In a laser head, each of two lenses lies in a pocket of a block, under a rubber ring. This piece closes the pocket, and a sliding window drawer seals against its other face.

Datum: the beam's axis.
- The beam needs 32 mm clear.
- The lens ring is 33 mm inside and 2 mm thick, with 1.6 mm of height left for it in the pocket.
- The drawer's ring touches the other face somewhere between 33 and 40 mm. The drawer slides in from the front, and until it is squeezed its ring stands 0.4 mm past that face.
- Four M5 tie rods pass at the corners of a 56 mm square round the axis and clamp the stack.
- Two 4 mm dowels, 10 mm behind the axis and 34 mm to each side, line up the blocks beyond.
- The head is 86 mm square, its corners cut by 17 mm in front and 14 behind.
- Clean, dry optics; 40 a year.

Both faces are sealing faces, so the piece is a plain flat plate with no step or groove. Clamped by the tie rods, it presses the 2 mm ring into 1.6 mm, a squeeze of one fifth. That seals the lens and presses it home without this plate touching the glass.

The bore is 32.5 mm, the beam's clear width and 0.5 mm for the plate's play. It leaves metal under the whole width of both rings, from 33 mm outward.

The dowels must line up the blocks, not this plate. Their holes are therefore 4.5 mm, and the rods' holes 5.5. But the plate can then lie 0.25 mm off the axis, where a 32 mm bore would leave the beam only 31.5 mm clear. At 32.5 mm the beam keeps its 32 mm, and at its furthest shift the bore just reaches the lens ring's 33 mm.

I cut it by laser from 3 mm 6061-T6. The rods pull close to the rings, so that thickness is stiff enough. The outline follows the head's, and the faces stay bare, with no paint to flake near the optics.

The drawer's ring slides over the front edge and the bore's edge; left sharp, they would shave rubber off it beside the optics. So the drawer face has a lead-in milled along the front edge, 2 mm long and 0.6 mm deep, which is deeper than the 0.4 mm by which the ring stands out. The bore's edge there is rounded by 0.2 mm. The plate must be fitted with this face toward the drawer. That rounding ends well inside the 35 mm circle on which the smaller ring bears. All other edges are deburred, so that the plate lies flat.

The model, in build123d:

```python
"""Lens plate. Squeezes a lens's O-ring by a fifth, and gives the drawer's seal a flat face."""

from types import SimpleNamespace as Sizes
from build123d import *

def grid(us, vs):
    return [(u, v) for u in us for v in vs]


def both(*sizes):
    return [side * size for size in sizes for side in (-1, 1)]


CLEAR = {3: 3.4, 4: 4.5, 5: 5.5, 6: 6.6, 8: 9, 10: 11, 12: 13.5, 16: 17.5, 20: 22}  # ISO 273, medium
HEAD = Sizes(side=86, corners=(17, 14), beam=32, lens=37, lens_seat=7.6, window_seat=3.6, groove=(35.5, 40.5), ring=1.6, socket=24, rods=grid(both(28), both(28)), dowels=grid([-10], both(34)),
             block=54, fibre_block=60, lens_plate=3, water=(-21, -30), cooler=(-21, -38), gas=(0, -40), drawer=25, slot=44, drawer_screws=both(38))
ADD, CUT = Mode.ADD, Mode.SUBTRACT
CENTRE = [(0, 0)]
ON_Z = Plane.XY
FRONT = Plane.XZ  # sketches in (x, z), toward -y


def outline(points):
    """A polygon; a third number rounds that corner."""
    with BuildSketch(mode=Mode.PRIVATE) as s:
        corners = [tuple(p[:2]) for p in points]
        area = sum(a[0] * b[1] - a[1] * b[0] for a, b in zip(corners, corners[1:] + corners[:1]))
        Polygon(*(corners if area > 0 else corners[::-1]), align=None)
        for u, v, radius in (p for p in points if len(p) == 3 and p[2]):
            fillet(s.vertices().sort_by_distance((u, v, 0))[0], radius)
    return s.sketch


def circles(d, at=CENTRE):
    with BuildSketch(mode=Mode.PRIVATE) as s:
        with Locations(*at):
            Circle(d / 2)
    return s.sketch


def pad(sketch, z0, z1, on=ON_Z, mode=ADD):
    extrude(on.offset(min(z0, z1)) * sketch, abs(z1 - z0), dir=on.z_dir, mode=mode)


def pocket(sketch, z0, z1, on=ON_Z):
    pad(sketch, z0, z1, on, CUT)


def bore(d, z0, z1, at=CENTRE, on=ON_Z):
    pocket(circles(d, at), z0, z1, on)


def head_outline(high):
    half, (front, rear) = HEAD.side / 2, HEAD.corners
    side = [(-half, half - rear), (rear - half, half), (half - front, half), (half, half - front)]
    pad(outline(side + [(u, -v) for u, v in side[::-1]]), 0, high)
    bore(HEAD.beam, 0, high)
    bore(CLEAR[5], 0, high, HEAD.rods)


with BuildPart() as p:
    head_outline(HEAD.lens_plate)
    bore(HEAD.beam + CLEAR[4] - 4, 0, HEAD.lens_plate)  # wider by the plate's play on its 4 mm dowels
    bore(CLEAR[4], 0, HEAD.lens_plate, HEAD.dowels)
    # The drawer's ring slides in from +x over the face at z = 0: a lead-in at the front, and a rounded edge on the bore
    half = HEAD.side / 2
    pocket(outline([(half - 2, 0), (half, 0), (half, 0.6)]), -half, half, FRONT)
    fillet(p.edges().filter_by(GeomType.CIRCLE).group_by(Axis.Z)[0].sort_by(SortBy.RADIUS)[-1], 0.2)

result = p.part
```
